- Floor of an outdoor cabinet for live cables, and the lower catch for its door latch.
- Origin: cabinet middle (x), face of the shut doors (y, rearward), lower edge of the doors (z, upward). All in mm.
- It fits between side walls at x ±454.5 and a back wall at y 305.5. At the front, two upright lips stand at x ±437, each joined to its side wall by a flange from y 23 to 25.5.
- A flat threshold is fixed to its underside at z 8, back to y 48.
- Latch rod: 18 wide at x 63, front face at y 23.6. Shut, its end is at z 15, and its last 16 mm, below z 31, slope 20° rearward; the handle draws it up 29.
- A 200 N pull on the doors, if one rod carries it all, puts 200 N forward on this catch.
- Lower cable terminals are at z 370 and need 356 clear below them.
- The installer cuts cable entries in it.
- Water inside must drain; no straight 3 mm wire may enter.
- Yearly need: 400.

One folded pan serves as floor, drain and latch catch. It is 2.5 mm galvanised DX51D, laser cut and bent.

The floor's upper face is at z 10.5, which leaves 359.5 mm below the terminals. It has no knockouts, so the installer can place the entries to suit the cables.

The side and rear flanges turn up 22 mm against the walls, for spot welds. This also leaves the underside flat for the threshold.

The front turns up into a sill that ends at z 41. The rod then reaches 26 mm down behind it, but only the upper 10 mm of that is flat face to catch on; the rest is the sloped end. 29 mm of lift still frees it. The sill's rear face is at y 23, 0.6 mm ahead of the rod, to allow for folding and paint. It is 873.6 mm long, to pass between lips 874 mm apart.

Two drain slots, 20 × 2.5 mm, lie near the rear corners. They are too narrow for a 3 mm wire. The bend reliefs at the corners are not, so they must be filled with weld.

CAD program (build123d, mm):

```python
"""Bottom. Here z = 0 is the floor's underside, which lies at z 8 from the doors' lower edge."""

from build123d import *

BODY_T = 2.5  # 12 gauge in the nearest stock sheet
BODY_R = 2 * BODY_T
SEAM = 0.2  # folded corners keep this gap and a small bend relief
WIDTH = 914
DEPTH = 305
WALL = WIDTH / 2
STRIKE = 23  # plane of the front flanges, behind which the rods catch
GUTTER, GUTTER_EDGE = 20, 3  # rain channel down each side of the opening
BACK = GUTTER_EDGE + DEPTH
FLOOR, PAN_FLANGE, SILL = 8, 22, 41
DRAIN_L, DRAIN_W, DRAIN_IN = 20, 2.5, 25


def bent(t, *points, r=None):
    """Section of sheet t thick that lies to the left of the path, with inside radius r."""
    r, path = r or t, [Vector(point) for point in points]
    left = [Vector(0, 0, 1).cross(b - a).normalized() for a, b in zip(path, path[1:])]
    turns = list(zip(left[:1] + left, left + left[-1:]))
    other = [p + (a + b) * t / (1 + a.dot(b)) for p, (a, b) in zip(path, turns)]
    with BuildSketch(mode=Mode.PRIVATE) as section:
        Polygon(*path, *other[::-1], align=None)
        for p, q, (a, b) in list(zip(path, other, turns))[1:-1]:
            for corner, radius in zip((p, q) if a.cross(b).Z < 0 else (q, p), (r, r + t)):
                fillet(section.vertices().sort_by_distance(corner)[0], radius)
    return section.sketch


def block(x, y, z):
    """A box between two limits on each axis."""
    low, high = Vector(*map(min, (x, y, z))), Vector(*map(max, (x, y, z)))
    return Pos(low) * Solid.make_box(*(high - low))


side, rear, front = WALL - BODY_T, BACK - BODY_T, STRIKE + BODY_R
with BuildPart() as bottom:
    with BuildSketch(Plane.XZ.offset(-front)):
        add(bent(BODY_T, (-side, PAN_FLANGE), (-side, 0), (side, 0), (side, PAN_FLANGE)))
    extrude(amount=front - rear + BODY_R)
    with BuildSketch(Plane.YZ):
        add(bent(BODY_T, (front, 0), (rear, 0), (rear, PAN_FLANGE)))
    extrude(amount=side - BODY_R, both=True)
    with BuildSketch(Plane.YZ):  # the sill, which is the lower strike
        add(bent(BODY_T, (STRIKE - BODY_T, SILL - FLOOR), (STRIKE - BODY_T, 0), (front, 0)))
    extrude(amount=WALL - GUTTER - SEAM, both=True)
    add(block((BODY_T - side, side - BODY_T), (rear - BODY_T, rear), (BODY_R, PAN_FLANGE)))  # ears close the corners
    for s in (-1, 1):
        add(block((s * side, s * (side - BODY_T)), (front, rear - BODY_T - SEAM), (BODY_R, PAN_FLANGE)))
    with BuildSketch():
        with Locations(*[(s * (side - DRAIN_IN), rear - DRAIN_IN) for s in (-1, 1)]):
            SlotOverall(DRAIN_L, DRAIN_W)
    extrude(amount=BODY_T, mode=Mode.SUBTRACT)

result = bottom.part
```
